In a robot joint the greased gear sits in front of the motor. Design the wall between them; no grease may reach the windings. 15,000 a year.

Datum: the housing face on which the gear's brim is bolted, positive towards the motor. From it a recess of Ø90 mm goes 2.5 mm deep, and the motor's windings start at 3.5 mm. The brim covers the recess from radius 41.5 mm outward and must seat on the housing alone, never on your piece.

The motor shaft passes through at up to 3,030 rpm, ground to Ø28 mm there. A bought lip seal, 28 × 38 × 5 mm, is to run on it. In front of the datum the gear leaves room to radius 31 mm and 13 mm forward. An O-ring of 86 × 1.5 mm is in stock. The wall carries no load besides slight grease pressure.

With only 2.5 mm of recess and windings 1 mm behind it, a 5 mm seal can't sit within the plate's thickness. I therefore let its seat project forward into the gear's free middle, as a hub of Ø43 mm. The seal is pressed in from the gear side against a 1.5 mm flange, so grease pressure pushes it home.

The plate is round all over and is turned from 6061 bar, with the seal seat and the rim cut true to each other.

Its front face stays 0.2 mm behind the datum, so the gear's brim seats on the housing alone. A step at the rim, 2.1 mm wide, leaves a corner 1.2 mm deep for the 1.5 mm O-ring. The brim squeezes the ring by 20%. That seals the edge and presses the plate into its recess, so it needs no screws.

The part in CadQuery (millimetres):

```python
"""Large seal plate. The housing face that is the brief's datum lies at z = -29; z is positive towards the motor."""

import cadquery as cq

PILOT_PLAY = 0.03
LEAD_IN = 0.4
CORD_GROOVE_W = 2.1
CORD_GROOVE_DEPTH = 1.2
SEAL_PLATE_T = 2.5
SEAL_PLATE_CLEAR = 0.2  # the gear's brim seats on the housing alone, and the O-ring presses the plate into its recess

seal_plate_r = 45
spline_z, spline_w, cross_w, brim_t = -58, 11, 15, 3
seal = (28, 38, 5)  # bore, outside, width

cross_z = spline_z + spline_w
brim_z = cross_z + cross_w
seat_z = brim_z + brim_t
seal_z = seat_z + 1 - seal[2]

rim, back, seat = seal_plate_r - PILOT_PLAY / 2, seat_z + SEAL_PLATE_T, seal[1] / 2
land, floor, front = seal_plate_r - CORD_GROOVE_W, seat_z + CORD_GROOVE_DEPTH, seat_z + SEAL_PLATE_CLEAR
bore = seal[0] / 2 + 1

plate = (
    cq.Workplane("XZ")
    .polyline([
        (bore, back),
        (rim - LEAD_IN, back), (rim, back - LEAD_IN),
        (rim, floor), (land, floor), (land, front), (seat + 2.5, front),
        (seat + 2.5, seal_z + LEAD_IN), (seat + 2.5 - LEAD_IN, seal_z),
        (seat + LEAD_IN, seal_z), (seat, seal_z + LEAD_IN),
        (seat, seal_z + seal[2]), (bore, seal_z + seal[2]),
    ])
    .close()
    .revolve(360, (0, 0), (0, 1))
)

result = plate
```
